Design the cover for the pneumatic valves on the head of a balancing arm, about 3 m above a workshop floor. It keeps dust and knocks off the valves and is removed for adjustment.

- The valves sit on an upright panel 327 mm wide and 300 mm high, with side lips turned forward.
- Each lip has two M5 threads, 220 mm apart and evenly placed about the panel's mid-height, 21 mm in front of the panel's back face.
- Tubes arch up to 131 mm in front of that back face.
- Behind the panel, 144 mm above its mid-height, the cap of an axle travels sideways as the arm works. It comes within 4.2 mm of that back face and passes the panel's left edge, seen from the front.
- Two 16 mm hoses, a tube bundle and smaller tubes leave downward; the bundle moves a little as the arm works.
- No load but its own weight and handling.
- Painted machine, indoors; 100 a year.

At 100 a year a drawing or moulding tool isn't worth having, so this is laser-cut and bent from 1.5 mm DC01 sheet, then painted. Inside it is 327 mm wide, so the side walls lie on the panel's lips and four M5 screws hold it from the sides through 6.6 mm holes. The loose holes take up bending error. The back edge reaches 3 mm behind the panel, 1.2 mm short of the moving cap; the holes could use up 0.8 mm of that, so the cover is pulled forward before its screws are tightened.

The box is 330 x 325 x 139 mm outside. Its front stands clear of the highest tube arches. Back and underside are open: the panel closes the first but for an 18.5 mm slot under the roof, and the hoses need the second.

The roof bends back from the front with a 10 mm inside radius, and its two ends turn down to meet the side walls with a 0.5 mm gap. The small corner reliefs stay open, which saves welding and dressing; little dust enters there compared with the open bottom.

The part in CadQuery (millimetres):

```python
"""Valve cover. Front on z = 0, walls toward +z, open at y = 0. The panel's back face lies at z = 136, its mid-height at y = 155."""

import math
import cadquery as cq

CLEAR = {4: 4.5, 5: 5.5, 6: 6.6, 8: 9, 10: 11, 12: 13.5, 16: 17.5, 20: 22}
GAP, PLATE_T = 120, 20  # between the head's two side plates, and the thickness of each; the panel stands in front of one
COVER_X, COVER_Z, COVER_BACK, COVER_FRONT = (-240, 90), (2685, 3010), 91, 230
COVER_T, COVER_R, COVER_TAB = 1.5, 10, 14
COVER_W, COVER_H, COVER_D = COVER_X[1] - COVER_X[0], COVER_Z[1] - COVER_Z[0], COVER_FRONT - COVER_BACK
COVER_WALL = COVER_H - COVER_R - COVER_T - COVER_TAB - 0.5
PANEL_AT = (sum(COVER_X) / 2, 2840)
STANDOFF = 14
COVER_SCREWS, COVER_SCREW_OUT = (-110, 110), 21


def channel_section(plane, width, leg, t, r):
    """A bent U, its web's outside on y = 0."""
    x, out = width / 2, r + t
    return (
        cq.Workplane(plane)
        .moveTo(-x, leg)
        .lineTo(-x, out)
        .tangentArcPoint((out, -out))
        .lineTo(x - out, 0)
        .tangentArcPoint((out, out))
        .lineTo(x, leg)
        .lineTo(x - t, leg)
        .lineTo(x - t, out)
        .tangentArcPoint((-r, -r))
        .lineTo(-x + out, t)
        .tangentArcPoint((-r, r))
        .lineTo(-x + t, leg)
        .close()
    )


def cover_holes():
    return [(PANEL_AT[1] + y - COVER_Z[0], COVER_FRONT - GAP / 2 - PLATE_T - STANDOFF - COVER_SCREW_OUT) for y in COVER_SCREWS]


out = COVER_R + COVER_T
walls = channel_section("XZ", COVER_W, COVER_D, COVER_T, COVER_R).extrude(-COVER_WALL)
front = cq.Workplane("XY").box(COVER_W - 2 * out, COVER_H - out, COVER_T, centered=(True, False, False))

bend_y, s = COVER_H - out, math.sqrt(0.5)
brow = (
    cq.Workplane("YZ")
    .moveTo(bend_y, 0)
    .threePointArc((bend_y + out * s, out - out * s), (COVER_H, out))
    .lineTo(COVER_H - COVER_T, out)
    .threePointArc((bend_y + COVER_R * s, out - COVER_R * s), (bend_y, COVER_T))
    .close()
    .extrude(COVER_W / 2 - out, both=True)
)

# The roof with its two turned-down ends; the corner reliefs stay open instead of being welded and dressed
roof_plane = cq.Plane(origin=(0, COVER_H, out), xDir=(-1, 0, 0), normal=(0, 0, 1))
roof = channel_section(roof_plane, COVER_W, out + COVER_TAB, COVER_T, COVER_R).extrude(COVER_D - out)

screw_holes = (
    cq.Workplane("YZ")
    .pushPoints(cover_holes())
    .circle(CLEAR[6] / 2)
    .extrude(COVER_W / 2 + 1, both=True)
)

result = walls.union(front).union(brow).union(roof).cut(screw_holes)
```
